Front half of a drone's camera ball. It should look black, yet glow when coloured LEDs inside are lit. Origin: the ball's centre; x to the craft's left, y up, z forward.

The ball turns about x in a dish of 20.4 mm radius, on two 6 mm journals whose brackets begin 15.6 mm out on either side. It splits at z 0.

A carrier plate inside has its front face at z 5.3, with screw holes at x, y = -9, 9 and 9, -9 for 1.4 mm thread-forming screws from behind. A clear window with three round eyes comes through the front from inside: 7.8 mm at 0, 4.7 and 4.4 mm at ±4.1, -3.9. The front of its web is at z 14.3. A bezel is glued outside, back at z 15.4, with 1.6 mm pegs at ±5.6, 0.5.

A crash pushes on the face with 30 N. 100,000 a year.

Smoke-tinted polycarbonate meets both wishes for the look, and it is tough enough for a part that hits walls.

The half ball has a 19 mm radius, 1.4 mm clear of the dish, and walls of 1.1 mm. The sides are flattened at 15.3 mm to pass between the brackets. There the wall is 1.5 mm, because it holds half of each journal's bearing. A 30 N crash puts 15 N on each; over 6 x 1.5 mm that is about 1.7 MPa.

The front is raised to z 15.4, so the wall between window and bezel is 1.1 mm. Its eye holes are 0.2 mm larger than the window's rings, and two 1.7 mm holes locate the bezel.

Two bosses reach back to z 5.3 and press on the carrier plate. The screws from behind thus close the ball and clamp the carrier together. Splitting at z 0 halves the bearings, so the inside and both half bores come off one straight core.

The part in CadQuery (millimetres):

```python
"""Pod front."""

import math
import cadquery as cq

DRAFT = 1  # degrees
CORE_DRAFT = 0.6  # degrees, on ribs, posts and wells
SMALL, LARGE = 1.4, 1.7  # thread-forming screws
PILOT = {SMALL: 1.1, LARGE: 1.35}
BOSS = {SMALL: 3.2, LARGE: 4.0}
POD_R = 19
POD_WALL = 1.1
POD_FLAT = 15.3
POD_CHEEK = 1.5
POD_RING_R, POD_RING_Z, FACE_Z = 14.4, 12.6, 15.4
FACE_BASE = [(0, -15, 11.5), (12.9, -7.4, 10), (12.9, 7.4, 10), (0, 15, 11.5)]
FACE_PLAN = [(0, -13.3, 10), (9.1, -7.6, 7.5), (9.1, 7.6, 7.5), (0, 13.3, 10)]
BEZEL_PEGS = [(-5.6, 0.5), (5.6, 0.5)]
LENS_AT = (0, 4.7)
LENS_D = (7.8, 6.4)
EYELETS_AT = [(-4.1, -3.9), (4.1, -3.9)]
EYELET_D = (4.4, 3.2)
WINDOW_PLAY = 0.2
JOURNAL_D = 6
JOURNAL_PLAY = 0.25
POD_SCREWS, CARRIER_Z = [(-9, 9), (9, -9)], (4.1, 5.3)


def slope(degrees):
    return math.tan(math.radians(degrees))


def both_sides(half):
    """A whole outline from the corners of its +x half."""
    return [*half, *((-p[0], *p[1:]) for p in reversed(half) if p[0])]


def outline(corners, z, inset=0.0):
    """A closed wire at z through counterclockwise corners (x, y, radius), moved inward by inset."""
    points = [cq.Vector(x, y, z) for x, y, _ in corners]
    bends = []
    for k, corner in enumerate(corners):
        come = (points[k] - points[k - 1]).normalized()
        go = (points[(k + 1) % len(points)] - points[k]).normalized()
        inward = (go - come).normalized()
        half_turn = come.getAngle(go) / 2
        tip = points[k] + inward * (inset / math.cos(half_turn))
        r = corner[2] - inset
        reach = r * math.tan(half_turn)
        bends.append((tip - come * reach, tip + inward * (r / math.cos(half_turn) - r), tip + go * reach))
    edges = []
    for (a, middle, b), following in zip(bends, bends[1:] + bends[:1]):
        edges.append(cq.Edge.makeThreePointArc(a, middle, b))
        edges.append(cq.Edge.makeLine(b, following[0]))
    return cq.Wire.assembleEdges(edges)


def ball(r):
    return cq.Workplane(cq.Plane((0, 0, 0), (0, -1, 0), (0, 0, 1))).sphere(r)


def half_ball(r, flat, z0, z1):
    """The ball from z0 to z1, between drafted flats that stand at flat on z = 0."""
    flats = (
        cq.Workplane("XY", origin=(0, 0, z0))
        .rect(2 * (flat - z0 * slope(DRAFT)), 50)
        .extrude(z1 - z0, taper=DRAFT)
    )
    return ball(r).intersect(flats)


def face_boss(inset=0.0, sink=0.0):
    wires = [
        outline(both_sides(plan), z - sink, inset)
        for plan, z in ((FACE_BASE, POD_RING_Z), (FACE_PLAN, FACE_Z))
    ]
    return cq.Workplane(obj=cq.Solid.makeLoft(wires, True))


def cone(d, z0, z1, draft, spot=(0, 0)):
    """A round of diameter d at z0, narrowing toward z1 by draft."""
    height = z1 - z0
    return cq.Workplane(
        obj=cq.Solid.makeCone(
            d / 2, d / 2 - height * slope(draft), height, cq.Vector(*spot, z0), cq.Vector(0, 0, 1)
        )
    )


# ball front with the ring
half = half_ball(POD_R, POD_FLAT, 0, POD_RING_Z)
half = half.union(cone(2 * POD_RING_R, POD_RING_Z - 1.5, POD_RING_Z + 0.3, DRAFT))
half = half.edges(">Z").fillet(0.3)
half = half.cut(cq.Workplane("XY", origin=(0, 0, POD_RING_Z)).circle(POD_RING_R - 0.7).extrude(1))
half = half.union(face_boss())

# room inside and journal bores
journal_bores = (
    cq.Workplane("YZ")
    .workplane(offset=-POD_R)
    .circle((JOURNAL_D + JOURNAL_PLAY) / 2)
    .extrude(2 * POD_R)
)
half = (
    half.cut(half_ball(POD_R - POD_WALL, POD_FLAT - POD_CHEEK, -1, POD_RING_Z - POD_WALL))
    .cut(face_boss(0.8, POD_WALL))
    .cut(journal_bores)
)

# window and bezel holes
eye_holes = (
    cq.Workplane("XY", origin=(0, 0, POD_RING_Z))
    .pushPoints([LENS_AT])
    .circle((LENS_D[0] + WINDOW_PLAY) / 2)
    .pushPoints(EYELETS_AT)
    .circle((EYELET_D[0] + WINDOW_PLAY) / 2)
    .pushPoints(BEZEL_PEGS)
    .circle(1.7 / 2)
    .extrude(FACE_Z - POD_RING_Z)
)
half = half.cut(eye_holes)

# screw posts, ending within the wall
within = (
    ball(POD_R - POD_WALL / 2)
    .intersect(cq.Workplane("XY").box(50, 50, POD_RING_Z - POD_WALL / 2, centered=(True, True, False)))
    .union(face_boss(0.4, POD_WALL / 2 + 0.1))
)
for spot in POD_SCREWS:
    half = half.union(cone(BOSS[SMALL], CARRIER_Z[1], FACE_Z, -CORE_DRAFT, spot).intersect(within))
half = half.cut(
    cq.Workplane("XY", origin=(0, 0, CARRIER_Z[1]))
    .pushPoints(POD_SCREWS)
    .circle(PILOT[SMALL] / 2)
    .extrude(5)
)

result = half
```
